- Keeps rain and grit out of a fan-cooled electronics box while air passes through the slots of a side panel.
- It is glued to the inside of that panel. Positions are from the panel's lower front corner, y back and z up.
- The slots lie between y 4.4 and 129.4 mm, z 8 and 43 mm. Those in front of y 31 start at z 28, and the foremost, which reaches back to y 8, ends at z 38.5. The two between y 62 and 69 run only from z 10 to 39.
- The panel is 144 x 48 mm. The box's front wall, rear wall and floor, each 2 mm thick, butt against its inside, and the lid closes at z 48.
- These also touch the panel and must seat on bare metal: round screw ports of 3.25 mm radius at 5,5; 5,43; 139,5; 139,43 and 65,5, and an 8 mm square bar centred at 65,44.
- A rubber cap with a 16 x 8.5 mm rim sits at 17,19.2.
- 300 a year.

One sheet over the whole panel is quicker to glue than a patch for each group of slots, and it leaves no joints where water could creep in. It is water-repellent polyester mesh, 0.5 mm thick. At this volume a laser cuts the outline without a die.

The sheet is 139.4 x 45.4 mm, which keeps it 0.3 mm from the walls, the floor and the lid. If it were trapped under them, the panel would stand off by the mesh's thickness.

Notches 7.1 mm wide clear the screw ports and one of 8.6 mm clears the bar, again with 0.3 mm to spare. A 17 x 9.5 mm window leaves 0.5 mm round the cap's rim. Beside the slots, the remaining mesh is the gluing area.

Over each of the two upper screw ports a square notch would leave a tongue of mesh 1.15 mm wide and 6.25 mm long. It would cover no slot, and if it came loose it could fold under the port, so the top of these two notches is drawn 2 mm higher, which takes their rounded corners out past the sheet's top edge. Their lower edge stays 0.3 mm under the port.

The model, in build123d:

```python
"""Vent mesh. Lies on the inside of the vent panel, clear of the shell's screw ports, the lid's bar and the service port.

Drawn flat from the panel's lower front corner: x runs back and y up, which are y and z in the brief. The face at z = MESH_T is glued to the panel.
"""

from build123d import *

BOX_D = 144
BOX_H = 48
WALL = 2
BOSS_IN = 5
BOSS_R = 3.25
MID_Y = 65
BAR = 8
USB_AT = (17, 19.2)
USB_SIZE = (15, 7.5)
MESH_T, MESH_CLEAR = 0.5, 0.3  # water-repellent mesh behind the vents
NOTCH_RISE = 2  # takes the two upper ports' notches out through the sheet's top edge
BOSSES = [(BOSS_IN, BOSS_IN, 45), (BOSS_IN, BOX_H - BOSS_IN, -45), (BOX_D - BOSS_IN, BOSS_IN, 135), (BOX_D - BOSS_IN, BOX_H - BOSS_IN, 225), (MID_Y, BOSS_IN, 90)]  # y, z, and an angle that the mesh doesn't use
PANEL_SCREWS = [(y, z) for y, z, _ in BOSSES] + [(MID_Y, BOX_H - BAR / 2)]

with BuildPart() as mesh:
    with BuildSketch():
        with Locations((BOX_D / 2, (BOX_H + WALL) / 2)):
            Rectangle(BOX_D - 2 * (WALL + MESH_CLEAR), BOX_H - WALL - 2 * MESH_CLEAR)
        for y, z in PANEL_SCREWS[:-1]:
            rise = NOTCH_RISE if z > BOX_H / 2 else 0
            with Locations((y, z + rise / 2)):
                RectangleRounded(2 * (BOSS_R + MESH_CLEAR), 2 * (BOSS_R + MESH_CLEAR) + rise, 0.5, mode=Mode.SUBTRACT)
        with Locations(PANEL_SCREWS[-1]):
            RectangleRounded(BAR + 2 * MESH_CLEAR, BAR + 2 * MESH_CLEAR, 0.5, mode=Mode.SUBTRACT)
        with Locations(USB_AT):
            RectangleRounded(USB_SIZE[0] + 2, USB_SIZE[1] + 2, 3, mode=Mode.SUBTRACT)
    extrude(amount=MESH_T)

result = mesh.part
```
